- Carries the outer arm tube of a farm drone and swings with it when the arm is folded.
- All lengths run outward from the plane where it meets the fixed half.
- Fixed half: a 48 mm round face. Two lugs stand 6.5 mm beyond it, from 11 mm beside the axis to the rim, with a slot 12.2 mm wide and 7 mm deep between them. A 6 mm spring pin crosses them in the meeting plane, 17 mm beside the axis.
- Locking sleeve: bore 48.1 mm up to a shoulder at 25 mm, then 44.2 mm. It pulls the joint shut at that shoulder and slides outward to free it.
- Arm tube: 40 x 1.5 mm, starting at 10 mm, with a 4.2 mm hole on top at 17 mm that sets its angle.
- Two 4.8 mm leads and one of 3 mm run through.
- Load: 200 N upward at 393 mm. Unlocked, the arm must stay where it is put.
- 400 a year; rain and dust.

Two diameters settle this piece. The 48 mm nose fills the sleeve's bore, the 44 mm barrel lets the sleeve slide back, and the 2 mm step between them, at 25 mm, is what the sleeve pulls on. It is turned from 6061-T6, with nose, barrel and socket in one chucking so that they run true, and the lug is milled afterwards.

The arm tube is bonded 60 mm deep in a 40.2 mm socket. Just outside the step, the 1.9 mm barrel wall alone would see 74 N m / 2,540 mm³ = 29 MPa. A 4 mm dowel in a tight hole at 17 mm sets the tube's angle, and the sleeve's bore covers it.

The 12 mm lug fits the slot with 0.1 mm a side. Two recesses, 7 mm deep, take the fixed half's lugs. The hinge hole is 5.98 mm, so the spring pin grips it and friction holds a folded arm. The lead bore is 20 mm with a chamfered mouth.

The part in OpenSCAD (millimetres):

```openscad
// Fold tip. z runs outward along the arm from the plane where the halves meet; fitted, +x points down.

$fn = 96;

eps = 0.01;
SIDES = [-1, 1];
EDGE = 0.5;  // lead-in chamfer
TUBE_SLIP = 0.2;
PRESS = 0.02;  // a dowel's hole is this much under
PIN_D = 4;
STUB_D = 50;
ARM_D = 40;
// the mouths of the bores are chamfered for the leads
NOSE_D = 48;
FOLD_BORE = 20;
FOLD_WEB = 10;
FOLD_MOUTH = 2;
KNUCKLE_V = 17;
KNUCKLE_L = 6.5;
KNUCKLE_W = 12;
KNUCKLE_R = KNUCKLE_L - 0.1;
KNUCKLE_DEPTH = NOSE_D / 2 - KNUCKLE_V;  // as deep as the fixed half's slot, whose floor stops the lug at a fold of 90 degrees
RECESS_V = 5;
HINGE_D = 6;
TIP_NOSE = 25;
TIP_L = 70;
TIP_PIN = 17;
BARREL_D = 44;

module cross_hole(d, z, length = 200) {
    translate([0, 0, z])
        rotate([0, 90, 0])
            cylinder(d = d, h = length, center = true);
}

// A hole through one wall of a tube, on its +x or -x side.
module wall_hole(d, z, side) {
    translate([0, 0, z])
        rotate([0, side * 90, 0])
            cylinder(d = d, h = STUB_D);
}

// A lug as seen along the pin: square toward the arm's middle, round toward its side.
module lug_outline() {
    polygon([
        [0, eps],
        [0, -KNUCKLE_L],
        for (i = [0:24])
            let (a = -90 + i * 90 / 24)
                [NOSE_D / 2 - KNUCKLE_R + KNUCKLE_R * cos(a),
                 -KNUCKLE_L + KNUCKLE_R + KNUCKLE_R * sin(a)],
        [NOSE_D / 2, eps]
    ]);
}

module tip_profile() {
    nose = NOSE_D / 2;
    barrel = BARREL_D / 2;
    socket = (ARM_D + TUBE_SLIP) / 2;
    bore = FOLD_BORE / 2;
    foot = -KNUCKLE_L - eps;  // the lug's outline trims it
    polygon([
        // outside
        [barrel - 0.8, TIP_L],
        [barrel, TIP_L - 2.5],
        [barrel, TIP_NOSE],
        [nose - 0.3, TIP_NOSE],
        [nose, TIP_NOSE - 0.3],
        [nose, foot],
        // inside
        [bore + FOLD_MOUTH, foot],
        [bore + FOLD_MOUTH, 0],
        [bore, 2 * FOLD_MOUTH],
        [bore, FOLD_WEB],
        [socket, FOLD_WEB],
        [socket, TIP_L - EDGE],
        [socket + EDGE, TIP_L]
    ]);
}

module tip() {
    difference() {
        rotate_extrude() tip_profile();

        // all that stands beyond the plane, but the lug
        difference() {
            translate([0, 0, -KNUCKLE_L - 1])
                cylinder(r = NOSE_D, h = KNUCKLE_L + 1);
            rotate([90, 0, 90])
                linear_extrude(KNUCKLE_W, center = true)
                    lug_outline();
        }

        // recesses for the fixed half's lugs
        for (s = SIDES)
            translate([s * (KNUCKLE_W + NOSE_D) / 2 - NOSE_D / 2, RECESS_V, -eps])
                cube([NOSE_D, NOSE_D, KNUCKLE_DEPTH + eps]);

        translate([0, KNUCKLE_V, 0])
            cross_hole(HINGE_D - PRESS, 0);
        wall_hole(PIN_D - PRESS, TIP_PIN, -1);
    }
}

tip();
```
